A small joint drive reads its output angle from a magnet on a thin steel spindle, which runs up the middle of the hollow motor shaft. The magnet has to be fixed to the spindle, and the spindle's end held in line. Heights are from the end face of the motor shaft.

- Spindle: 3 mm diameter, ends at +0.5 mm.
- Motor shaft: steel, 5.97 mm bore. A gear pressed into it ends at -2.5 mm.
- Magnet: disc 6 mm across and 1.5 mm thick, magnetised across its diameter. Its field must not be weakened.
- Circuit board with the sensor: underside at +3.5 mm.
- The motor shaft turns round the spindle at up to 325 rad/s. Side load is close to nothing.
- Only a trace of grease, and no upkeep.
- 1,000 a year.

The part must not draw off the magnet's field and must run against a steel shaft, so it is brass. C360 also turns quickly and cleanly, which suits a piece under 4 mm long.

Its neck is 5.85 mm in diameter, 0.12 mm under the shaft's bore, and acts as the spindle's rear bearing. The rubbing speed is about 325 × 0.0029 = 0.94 m/s at almost no load. The neck reaches 2 mm into the shaft and stops 0.5 mm short of the gear.

The bore is reamed to 3.03 mm and bonded to the spindle, since a press fit would push on so slender a rod.

Above the shaft a 7.5 mm cup, 0.2 mm clear of the end face, centres the magnet in a 6.1 mm pocket 1.2 mm deep. The magnet stands 0.3 mm proud, with its top at +2.1 mm, so 1.4 mm remains to the board.

CAD program (CadQuery, mm):

```python
"""Magnet cup. Centres the disc magnet on a spindle's end; its neck runs in the rotor shaft's bore, and is the spindle's rear bearing."""

import cadquery as cq

RETAIN = 0.03  # on the diameter: room for the retaining compound that bonds the bore to the spindle
DISC_MAGNET = (6, 1.5)
SUN_SEAT = 6
TUBE = 3

bore, neck, seat = TUBE + RETAIN, SUN_SEAT - 0.15, DISC_MAGNET[0] + 0.1

cup = (
    cq.Workplane("XY", origin=(0, 0, -2))
    .circle(neck / 2)
    .extrude(2.2)
    .faces("<Z")
    .edges()
    .chamfer(0.3)
    .faces(">Z")
    .workplane()
    .circle(7.5 / 2)
    .extrude(1.6)
    .faces(">Z")
    .workplane()
    .cboreHole(bore, seat, 1.2)
)

result = cup
```
